Design the fitting that leads a servo motor's power cable out of its flat top side. Measure from the cable's axis and upward from that side.

- Cable: 6 mm across, in a rubber sleeve of 7.4 mm that lines the passage to a height of 15 mm.
- The sleeve has a rubber collar at its foot, 8.8 mm across and 3.8 mm high when free. The fitting must squeeze it into a dust seal.
- Two M2 x 8 screws, 8.2 mm to either side, go into a painted aluminium wall without passing through it. The wall is earthed, and is 4 mm thick at the cable and 4.9 mm at the screws. Heads are 4 mm across and 1.6 mm high.
- A copper braid, about 10 mm across, is held on by a cable tie 2.5 mm wide and must be earthed by the fitting.
- Along the motor, a label begins 8.5 mm ahead and another fitting 9.7 mm behind.
- 20,000 a year, in dry, dusty air.

The braid needs a metal neck, and the thin walls and small holes should come finished from the tool. Die-cast zinc does both, and the draft lets every hole be cored.

The block is 21 x 14 x 6 mm and keeps clear of label and neighbour. A recess in its foot, 9.6 mm across and 3.3 mm deep, squeezes the collar by 0.5 mm. Nearly 2 mm of metal is left between it and the screw holes.

The screw heads sit 1.8 mm deep, so they don't stand proud. Their seats are then 4.2 mm up, and an M2 x 8 screw goes 3.8 mm into the 4.9 mm wall. The sinks are open to the ends of the block.

The neck is 11 mm across and rises to 15 mm, which gives the tie 9 mm to sit on. Its passage widens outward from 7.5 to 8.5 mm and leaves about 1.1 mm of wall at the top. The neck stays free of paint, so the braid makes contact. The seats under the screw heads must stay free of it too, since the foot stands on paint and only the screws join the fitting to the earthed wall.

CAD program (CadQuery, mm):

```python
"""Power outlet."""

import math
import cadquery as cq

DRAFT = 1
CORE_DRAFT = 2.5
CAST_R = 1
M2_CLEAR = 2.4
POWER_OUTLET = (21, 14, 6)
POWER_SCREW_X = 8.2
POWER_SINK_D, POWER_SINK = 5, 1.8
POWER_NECK_D, POWER_NECK_H = 11, 15
LEAD_HOLE = 7.5
GLAND_D = 9.6
GLAND_DEPTH = 3.3


def slope(angle):
    return math.tan(math.radians(angle))


def core_pin(d, z_wide, z_narrow):
    """The core of a cored hole, d across at its narrow end."""
    wide_r = d / 2 + abs(z_wide - z_narrow) * slope(CORE_DRAFT)
    return (
        cq.Workplane("XZ")
        .polyline([(0, z_wide), (wide_r, z_wide), (d / 2, z_narrow), (0, z_narrow)])
        .close()
        .revolve(360, (0, 0, 0), (0, 1, 0))
    )


size = POWER_OUTLET
screw_x = POWER_SCREW_X
screw_hole = M2_CLEAR + 0.1
sink_d = POWER_SINK_D
sink = POWER_SINK
height = POWER_NECK_H

length, width, block = size
outline = cq.Sketch().rect(length, width).vertices().fillet(1.5 * CAST_R)
part = (
    cq.Workplane("XY")
    .placeSketch(outline)
    .extrude(block, taper=1.5 * DRAFT)
    .faces(">Z")
    .edges()
    .fillet(CAST_R / 2)
)
neck = (
    cq.Workplane("XY", origin=(0, 0, block))
    .circle(POWER_NECK_D / 2)
    .extrude(height - block, taper=DRAFT)
)
part = part.union(neck)

part = part.cut(core_pin(GLAND_D - 2 * GLAND_DEPTH * slope(CORE_DRAFT), 0, GLAND_DEPTH))
part = part.cut(core_pin(LEAD_HOLE, height, GLAND_DEPTH))
for x in (-screw_x, screw_x):
    part = part.cut(core_pin(screw_hole, 0, block - sink).translate((x, 0, 0)))

# the heads lie in sinks that are open to the ends
sinks = (
    cq.Workplane("XY", origin=(0, 0, block))
    .rarray(2 * screw_x + sink_d, 1, 2, 1)
    .slot2D(2 * sink_d, sink_d)
    .extrude(-sink, taper=CORE_DRAFT)
)
part = part.cut(sinks)

result = part
```
